A welded flail rotor turning at 3,000 rpm has to be balanced near both ends. I want a standard correction piece that the balancing shop can place and fix without cutting it to size.

The rotor's tube is 60 mm in outside diameter. At each end there are 49 mm of tube between two discs. An 8 mm cross hole, centred 28.5 mm from the outer disc, must stay open there for the pin that holds the shaft's end. Flail legs sweep down to 65 mm from the axis when they are flung out; a flail that a stone knocks back folds further in, until the discs' waist stops it, 42 mm from the axis. Two pieces go at each end, so 40 a year.

Expect up to 1,500 g·mm of imbalance per end from run-out; 200 g·mm may remain. If the rotor happens to be good already, the pair must be able to cancel itself. The tube is structural steel, is painted afterwards, and runs among stones and wet grass.

Two equal weights that can slide round the tube give any correction from zero up to a limit: opposite each other they cancel, and moved together they pull to one side. Nothing needs trimming.

Each is a quarter ring with a 30 mm inner radius that sits on the tube, a 42 mm outer radius and 10 mm of thickness. That is 53 g with its centre 32.7 mm out, or 1,740 g·mm. Two touching edge to edge give 1.41 times that, 2,460 g·mm, enough for 1,500.

The outer radius stays 23 mm inside the sweep of flails that are flung out, and no higher than the discs' waist, which stops a folded flail first. It must not grow beyond that. The weight sits 5.5 mm from the outer disc, so that it can slide round without covering the pin hole, whose edge is 9 mm away. That leaves 33.5 mm to the inner disc for the torch, which welds the weight's inner face and keeps the bead out of the hole.

S355 cut by laser welds to the tube without trouble. At 3,000 rpm each pulls with 0.053 × 0.0327 × 314² = 171 N, little for a weld along its arc.

The model, in CadQuery:

```python
"""Balance weight."""

from math import cos, radians, sin
import cadquery as cq


def polar(centre, radius, angle):
    return centre[0] + radius * cos(radians(angle)), centre[1] + radius * sin(radians(angle))


ROTOR_TUBE_D = 60
STAR_WAIST = 42
WEIGHT_THICK = 10
WEIGHT_ARC = 90

weight = (
    cq.Workplane("XY")
    .moveTo(*polar((0, 0), ROTOR_TUBE_D / 2, -WEIGHT_ARC / 2))
    .lineTo(*polar((0, 0), STAR_WAIST, -WEIGHT_ARC / 2))
    .threePointArc((STAR_WAIST, 0), polar((0, 0), STAR_WAIST, WEIGHT_ARC / 2))
    .lineTo(*polar((0, 0), ROTOR_TUBE_D / 2, WEIGHT_ARC / 2))
    .threePointArc((ROTOR_TUBE_D / 2, 0), polar((0, 0), ROTOR_TUBE_D / 2, -WEIGHT_ARC / 2))
    .close()
    .extrude(WEIGHT_THICK)
)

result = weight
```
